Sliding guide inside one end of a brush roller. A sprung plunger moves in it to take up changes in length.

- Datum: the axis of a 6 mm cross screw; plus is toward the roller's middle.
- Plunger: stainless, 15.8 mm across. It slides 8 mm out and 18 mm in, and has a slot through which the cross screw passes.
- Metal plug that holds the bush: bore 32.1 mm from -8 to +8, then 28 mm to +16.
- Spring: 22 mm outside, pushing toward plus on a face at -20, with 30 N as fitted, 21 N with the plunger fully out and 51 N with it fully in.
- Side load: about 22 N at the joint, which lies at -89; that is, 2 N m on the guide.
- The screw carries the torque, not the bush.
- No lubrication after assembly, some dust and damp. 1,000 a year.

Dry sliding on stainless steel suggests acetal. At 1,000 a year it is turned and reamed from bar, with no mould to pay for.

The guide is 40 mm long on a 16 mm bore, from the spring's face at -20 to +20. With 0.2 mm of play, that length keeps the plunger from tipping far, and 2 N m presses on it only lightly.

The outside is 32.18 mm, a press fit of 0.08 mm in the plug, up to a shoulder at +8. The spring pushes it against that shoulder, so it cannot work loose. Beyond it, a 27.8 mm tail passes through the plug's smaller bore and gives the plunger 12 mm more guidance. Where the bush is pressed in, its bore narrows by about the same 0.08 mm, so some 0.12 mm of the play is left there, and the plunger still slides.

A 6.6 mm cross hole lets the screw through without loading the plastic.

The model, in CadQuery:

```python
"""Guide bush. It lies along Z, with +z toward the roller's middle; the cross screw's axis, the brief's datum, is at z = 132."""

import cadquery as cq

EDGE_BREAK = 0.5
CLEAR = {3: 3.4, 4: 4.5, 5: 5.5, 6: 6.6, 8: 9}
STUB_NECK = 9
JOINT_D = 32
JOINT_BORE = 16
YOKE_L = 34
YOKE_HOLE = 26
JOINT_Z = STUB_NECK + YOKE_L
YOKE_END, PLUG_SCREW_Z = JOINT_Z + YOKE_L, JOINT_Z + YOKE_HOLE
PLUG_PLAY = 0.1
PLUG_LIP = 28
SPRING_L = 35
GUIDE_L, GUIDE_SHIFT, GUIDE_PRESS = 40, 63, 0.08  # the shift: this plug lies so much deeper in the roller than the one at the other end
GUIDE_FROM = YOKE_END + SPRING_L
PLUNGER_TO = GUIDE_FROM + GUIDE_L
CORE_SCREWS_Z = (PLUG_SCREW_Z, PLUG_SCREW_Z + GUIDE_SHIFT)  # cross screws: the roller's other end, this end
CORE_D = 60


def guide_profile():
    """The guide bush's outside and its bore, each from the spring inward; it is pressed into the plug up to its shoulder."""
    c, seat, tail, r = EDGE_BREAK, (JOINT_D + PLUG_PLAY + GUIDE_PRESS) / 2, (PLUG_LIP - 2 * PLUG_PLAY) / 2, JOINT_BORE / 2
    shoulder = YOKE_END + GUIDE_SHIFT
    outside = [(seat, GUIDE_FROM), (seat, shoulder - 2 * c), (seat - c, shoulder), (tail, shoulder), (tail, PLUNGER_TO - c), (tail - c, PLUNGER_TO)]
    return outside, [(r + c, GUIDE_FROM), (r, GUIDE_FROM + c), (r, PLUNGER_TO)]


outside, bore = guide_profile()
bush = cq.Workplane("XZ").polyline(outside + bore[::-1]).close().revolve(360, (0, 0), (0, 1))
screw_hole = (
    cq.Workplane("YZ", origin=(0, 0, CORE_SCREWS_Z[1]))
    .circle(CLEAR[6] / 2)
    .extrude(CORE_D / 2, both=True)
)

result = bush.cut(screw_hole)
```
